- Soft foot at the bottom of a drone's landing leg; it should touch the floor before anything hard does.
- It sits round a 5 mm aluminium spacer that lies level, with its axis 5 mm above the floor.
- Two leg plates close in on its ends, 14.9 mm apart. Their lower edges are rounded at 4.6 mm about the spacer's axis.
- It must neither turn nor rattle, and goes on from the spacer's end before the second plate is fitted.
- Load: 24 N downward in a hard landing.
- Floors, grass and sunlight; 2,000 a year.

Sunlight and outdoor floors point to EPDM, and 2,000 a year justify a simple rubber mould.

The underside is an arc of 5 mm radius about the spacer. It stands 0.4 mm proud of the leg plates, so rubber lands first, with 2.5 mm of it under the metal. In a hard landing the plates may touch too.

Squeeze holds it, with no glue or extra part. The bore is 4.6 mm on a 5 mm spacer, and the block is 15.8 mm long in a 14.9 mm gap, so both ends press on the plates and resist turning.

Above the axis the block widens to 11.3 mm and rises 6 mm, with 1.5 mm radii on its top edges. The section is constant along its length.

CAD program (CadQuery, mm):

```python
"""Foot. Rubber block round the toe spacer, squeezed between the leg plates.
The origin is the middle of the spacer, whose axis is z; y is up, and the floor lies at y = -5."""

import math

import cadquery as cq

ARM_W = 15
TOE = (0, 5)
SPACER_D = 5
FOOT_R, FOOT_TOP, FOOT_HALF, FOOT_SQUEEZE = 5, 11, 5.9, 0.4

toe_x = FOOT_R * math.cos(math.radians(10))
toe_y = -FOOT_R * math.sin(math.radians(10))

foot = (
    cq.Workplane("XY")
    .moveTo(-toe_x, toe_y)
    .threePointArc((0, -FOOT_R), (toe_x, toe_y))
    .lineTo(FOOT_HALF, FOOT_TOP - TOE[1])
    .lineTo(-FOOT_HALF, FOOT_TOP - TOE[1])
    .close()
    .extrude(ARM_W / 2 + FOOT_SQUEEZE, both=True)
    .edges("|Z and >Y")
    .fillet(1.5)
    .faces(">Z")
    .workplane(origin=(0, 0, 0))
    .hole(SPACER_D - FOOT_SQUEEZE)
)

result = foot
```
